- Plugs the undriven end of a floor robot's brush roller and carries it in a small ball bearing.
- Roller tube: ABS, 20 mm outside, 16 inside. Its end face is the datum, outward positive. Soft blades round it start 0.5 mm inside that end, with roots 23 mm across.
- Bearing: 4 x 9 x 4 mm, from 2 to 6 mm out; its inner ring is 5.6 mm across. The cap that holds it also starts 2 mm out and stands still.
- Speed 1,200 rpm. Allow a radial load of 10 N at the bearing, for knocks on door strips.
- Hair and damp dust; 30,000 a year.

With 10 N at the bearing's middle, 2 mm from the journal's root, the bending moment is 20 N mm. A 4 mm journal then sees about 3 MPa, so a steel stub is not needed. The whole end is moulded in ABS, which also glues well to the ABS tube.

The journal is 4.02 mm across, a light press in the bearing, and 3.9 mm long. A 5.4 mm step at its root touches only the inner ring. The flange is 1.6 mm thick, which leaves 0.4 mm to the standing cap, and at 22 mm across it covers the tube's end.

The spigot fits the bore closely for 3 mm at 15.92 mm, to keep the journal true, then tapers to 15.2 as a lead-in. It is hollow from inside, which keeps the floor under the journal at 1.8 mm. Shallow sink marks can still show on the flange's outer face, over the spigot's 2 mm wall, and inside, behind the solid 4 mm journal; nothing touches either place.

CAD program (build123d, mm):

```python
"""Roller free end."""

import math
from build123d import *

DRAFT = 0.55  # degrees, on prisms deeper than 3 unless a draft is given; the journal is straight
FRONT = Plane.XZ  # its z is -y


def facing_up(face):
    return face if face.normal_at().Z > 0 else -face


def poly(*corners):
    """An outline through corners (x, y) or (x, y, radius)."""
    face = facing_up(Face(Wire.make_polygon([c[:2] for c in corners])))
    for x, y, radius in (c for c in corners if len(c) > 2 and c[2]):
        face = face.fillet_2d(radius, [min(face.vertices(), key=lambda v: math.hypot(v.X - x, v.Y - y))])
    return face


def disc(diameter, at=(0, 0)):
    return Face(Wire.make_circle(diameter / 2, Plane((*at, 0))))


def prism(outlines, start, end, draft=None, on=Plane.XY):
    """The outlines, drawn at start and extruded to end, narrowing by the draft."""
    draft = DRAFT * (abs(end - start) > 3) if draft is None else draft
    solids = []
    for face in (f for outline in (outlines if isinstance(outlines, list) else [outlines]) for f in outline.faces()):
        solid = Solid.extrude(Pos(0, 0, start) * facing_up(face), (0, 0, end - start))
        if draft:
            solid = solid.draft([f for f in solid.faces() if abs(f.normal_at().Z) < 0.01], Plane((0, 0, start), z_dir=(0, 0, end - start)), draft)
        solids.append(on.location * solid)
    return solids[0] if len(solids) == 1 else Compound(solids)


def spun(points, at=(0, 0), on=Plane.XY):
    """A section of (radius, z) corners, revolved."""
    return on.location * Pos(*at) * Solid.revolve(FRONT.location * poly(*points), 360, Axis.Z)


def pad(outlines, start, end, draft=None, on=Plane.XY):
    add(prism(outlines, start, end, draft, on).solids())


def roller_plug():
    """Spigot and flange, from the tube's end outward."""
    return spun([(0, 1.6), (11, 1.6), (11, 0), (7.96, 0), (7.96, -3), (7.6, -7), (6.2, -7), (6, -0.2), (0, -0.2)])


with BuildPart() as end:
    add(roller_plug())
    pad(disc(5.4), 1.6, 2)
    pad(disc(4.02), 2, 5.9, 0)

result = end.part
```
